Inside each track frame of a small crawler, a screw pushes the idler back to tighten the track, and this part takes the screw's thrust into the frame. The frame is a steel channel, open below, 108 mm wide inside, with inner bend radii of 5 mm; its web's underside is 34 mm above the screw's axis. In each wall a window for the spanner ends 1 mm ahead of this part's front face, and reaches from 56 mm below the screw's axis to 13 mm above it. The M16 screw runs along the channel through the part. A spring of 40 mm outside and 17 mm inside diameter presses on the rear face with 2.3 kN, rising to 4.5 kN when a stone gets into the track, and a 40 mm washer lies on the front face. Rollers 94 mm across turn on axes 47 mm below the screw's, 85 mm ahead of the front face and 70 mm behind it. Mud packs in around all of this. 200 a year.

The thrust arrives in the middle of the channel and has to reach its walls, so the part is a plate across it: 10 mm S235, laser-cut and welded in. It is 107.6 mm wide, which drops into the 108 mm channel with little gap to weld. Its upper corners are bevelled by 6 mm to clear the bend radii.

The wings fill the 34 mm between the screw's axis and the web, so the plate can be welded along the top as well as the sides. On the front face the spanner windows leave only the upper 15 mm of each side to weld to, so the side welds go on the rear face, over their full 28 mm. A tongue 44 mm wide goes on 18 mm below the axis. It backs the spring almost to its edge and leaves 9.5 mm of metal under the 17 mm hole.

Counted as a beam on its side welds alone, with 4.5 kN spread over the spring's face, the plate sees about 100 Nm. The section through the hole has 583 mm3, so that is about 170 MPa, below the 235 MPa yield. The weld along the top lowers it further.

The model, in CadQuery:

```python
"""Tension anchor."""

import cadquery as cq

CLEAR = {3: 3.4, 4: 4.5, 5: 5.5, 6: 6.6, 8: 9, 10: 11, 16: 17}  # ISO 273 medium, but fine for M16
RUNNING = 12
TREAD = 34
IDLER_D = 188
IDLER_R = IDLER_D / 2 + RUNNING
IDLER_Z = IDLER_R + TREAD
FRAME_W = 116
FRAME_T = 4
FRAME_TOP = 178
FRAME_IN = FRAME_W - 2 * FRAME_T
FORK_H = 36
ANCHOR_T = 10
TONGUE_W = 44
ROLLER_ROOM = 140


def tee(width, top, bevel):
    """A cross plate with a tongue below its wings; y = 0 is the screw's axis, and y points up."""
    x, wing, foot = width / 2, ROLLER_ROOM - IDLER_Z, -FORK_H / 2
    half = [(TONGUE_W / 2, foot), (TONGUE_W / 2, wing), (x, wing), (x, top - bevel), (x - bevel, top)]
    return (
        cq.Workplane("XY")
        .polyline(half + [(-px, py) for px, py in reversed(half)])
        .close()
        .extrude(ANCHOR_T)
        .edges("|Z")
        .filter(lambda e: abs(e.Center().x) < TONGUE_W / 2 + 1)
        .fillet(4)
    )


result = (
    tee(FRAME_IN - 0.4, FRAME_TOP - FRAME_T - IDLER_Z, 6)
    .faces(">Z")
    .workplane(origin=(0, 0, 0))
    .hole(CLEAR[16])
)
```
